- Joins a vertical rod to the underside of a horizontal arm; a cutting torch hangs from the rod.
- Datum: underside of the arm, a steel tube with a 2 mm wall and a 26.2 mm hole for this part.
- The rod is Ø26.98. Its top end has a central M8 thread and a 4 mm dowel, 9.5 mm off centre towards the torch. An M8 × 30 cap screw comes down from inside the tube.
- The jet ends 303 to 384 mm below the datum and must stay in place within a few tenths of a millimetre whenever the rod is refitted.
- About 2.5 kg hangs on the rod, with roughly 1 N·m of bending.
- Five a year, near heat and spatter.

The load is small; direction is what matters. A seat floor out of square by 0.1 mm across 27 mm moves the jet by more than 1 mm, some 290 mm or more lower down.

So the boss is turned from S235 and welded in, and only then are its 27 mm seat and dowel hole cut. Welding distortion is machined away.

The seat is 14 mm deep, and the M8 screw pulls the rod's end against its floor. A 4 mm dowel hole in that floor fixes the rod's direction. The body is Ø40 × 23 mm, which leaves a 6.5 mm wall round the rod. A Ø26 spigot, 6 mm long, centres it in the tube and gives the screw head a solid seat above the thin wall. The floor and spigot together are 15 mm thick.

The part in CadQuery (millimetres):

```python
"""Rod boss. z = 0 is the arm's underside and +z points down, along the rod; +x points towards the torch."""

import cadquery as cq

BOSS_PILOT_D = 26
DROP_D = 27
DROP_BOSS_D = 40
DROP_BOSS_L = 23
DROP_SEAT = 14
DROP_DOWEL_R = 9.5
CLEAR = {3: 3.4, 4: 4.5, 5: 5.5, 6: 6.6, 8: 9, 12: 13}
EDGE = 0.5
DROP_PILOT_L = 6

pilot = (
    cq.Workplane("XY")
    .circle(BOSS_PILOT_D / 2)
    .extrude(-DROP_PILOT_L)
    .faces("<Z")
    .edges()
    .chamfer(EDGE)
)

result = (
    cq.Workplane("XY")
    .circle(DROP_BOSS_D / 2)
    .extrude(DROP_BOSS_L)
    .faces(">Z")
    .workplane(origin=(0, 0, 0))
    .hole(DROP_D, DROP_SEAT)
    .faces("<Z or >Z")
    .edges()
    .chamfer(EDGE)
    .union(pilot)
    .faces(">Z")
    .workplane(origin=(0, 0, 0))
    .hole(CLEAR[8])
    # reamed dowel hole
    .faces(">Z")
    .workplane(origin=(0, 0, 0))
    .pushPoints([(DROP_DOWEL_R, 0)])
    .hole(4)
)
```
